At the end of a drone's outrigger, one piece must join two flat trusses 31 mm apart, hold the outer bearing of an 8 mm rotor shaft, and be the journal on which a pitch-control carrier swivels. Measured outboard from the aircraft's middle, the trusses have M2 holes 7 mm apart and 2 mm dowel holes 17 mm apart at 180.5; a 2 mm servo plate with a 17.1 mm opening lies against its face at 184, with M2 holes 11.7 mm above and below the shaft; the carrier, bored 14.1 mm, runs from 193.8 to 210 with its retainer; and a hub nose at 216.05 closes off the bearing, 8 × 12 × 3.5 mm. The shaft presses on that bearing with 13 N at up to 1,470 rpm, and the workshop makes 20 of these a year.

Bearing seat and journal have to share one centre, so I turn both in one chucking from 6061. The flange is then milled to 31 × 22 × 7 mm, square to the trusses, and the piece is anodised.

The 14 mm spigot runs out to 215.9, where the bearing sits in the very end, 0.15 mm short of the hub's nose. Its 10 mm bore clears the shaft by 1 mm all round. Bending is slight: 13 N × 20 mm on 199 mm³ is 1.3 MPa at the spigot's root.

A 17 mm shoulder centres the servo plate and ends 0.1 mm before the carrier. Beyond the carrier a 12 mm groove takes a standard clip, with 1 mm of wall left under it. Two dowels in each truss face fix the shaft's line, and two M2 threads beside them only clamp. The inner face has a recess 16 mm across.

The part in FreeCAD (millimetres):

```python
"""Tip housing. Dowelled between the trusses. Its spigot is the pitch-control carrier's journal, and holds in its end the shaft's outer bearing, close to the hub.

z = 0 is the inner face, 177 from the aircraft's middle. Z points outboard, and X is upright.
"""

import FreeCAD as App
import Part
from FreeCAD import Vector

SIDES = (-1, 1)
DOWEL = (2, 5)
DOWEL_TIGHT = 1.98
LEAD_IN = 0.3
THIN_BEARING = (30, 37, 4)  # 6706
THIN_BEARING_X = 205
RETAINER_T = 1
PHASE_X = 194
PHASE_T = 3.5
TIP_BEARING = (8, 12, 3.5)
TIP_SEAT_D = 11.99
TIP_X, TIP_L, TIP_W, TIP_SCREW_Y, TIP_SCREW_Z, TIP_THREAD = 177, 7, 22, 3.5, 11.7, 5
TIP_DOWEL_Y, TIP_DOWEL_DEPTH, TIP_RECESS = 8.5, 3.5, (16, 4.5)
SPIGOT_D, SPIGOT_BORE, SPIGOT_END, SHOULDER_D = 14, 10, 215.9, 17
CLIP = (12, 23, 1.3)
GROOVE_PLAY = 0.1
FRAME_GAP = 31
CARRIER_X = PHASE_X + PHASE_T
CARRIER_FLANGE_L = THIN_BEARING_X - CARRIER_X
CARRIER_L = CARRIER_FLANGE_L + THIN_BEARING[2]
CARRIER_PILOT_L = PHASE_T + 0.2
RETAINER_X = CARRIER_X + CARRIER_L
CLIP_X = RETAINER_X + RETAINER_T + 0.1
SHOULDER_END = CARRIER_X - CARRIER_PILOT_L - 0.1

length = SPIGOT_END - TIP_X
housing = Part.makeBox(FRAME_GAP, TIP_W, TIP_L, Vector(-FRAME_GAP / 2, -TIP_W / 2, 0))
housing = housing.multiFuse([
    Part.makeCylinder(SHOULDER_D / 2, SHOULDER_END - TIP_X),
    Part.makeCylinder(SPIGOT_D / 2, length),
]).removeSplitter()
housing = housing.cut(Part.makeCylinder(SPIGOT_BORE / 2, length))
housing = housing.cut(
    Part.makeCylinder(TIP_SEAT_D / 2, TIP_BEARING[2], Vector(0, 0, length - TIP_BEARING[2]))
)
end_edges = [e for e in housing.Edges if abs(e.CenterOfMass.z - length) < 1e-4]
housing = housing.makeChamfer(LEAD_IN, end_edges)

groove_base = Vector(0, 0, CLIP_X - TIP_X)
groove_w = CLIP[2] + GROOVE_PLAY
groove = Part.makeCylinder(SPIGOT_D, groove_w, groove_base).cut(
    Part.makeCylinder(CLIP[0] / 2, groove_w, groove_base)
)
housing = housing.cut(groove)
housing = housing.cut(Part.makeCylinder(TIP_RECESS[0] / 2, TIP_RECESS[1]))

for s in SIDES:
    housing = housing.cut(Part.makeCylinder(1, TIP_L + 2, Vector(s * TIP_SCREW_Z, 0, -1)))
    inward = Vector(-s, 0, 0)
    for t in SIDES:
        screw = Vector(s * FRAME_GAP / 2, t * TIP_SCREW_Y, TIP_L / 2)
        housing = housing.cut(Part.makeCylinder(1, TIP_THREAD, screw, inward))
        housing = housing.cut(Part.makeCylinder(0.8, TIP_THREAD + 1.2, screw, inward))
        dowel = Vector(s * FRAME_GAP / 2, t * TIP_DOWEL_Y, TIP_L / 2)
        housing = housing.cut(Part.makeCylinder(DOWEL_TIGHT / 2, TIP_DOWEL_DEPTH, dowel, inward))
        housing = housing.cut(Part.makeCylinder(DOWEL[0] / 2 - 0.1, TIP_DOWEL_DEPTH + 1, dowel, inward))

result = housing
Part.show(result)
```
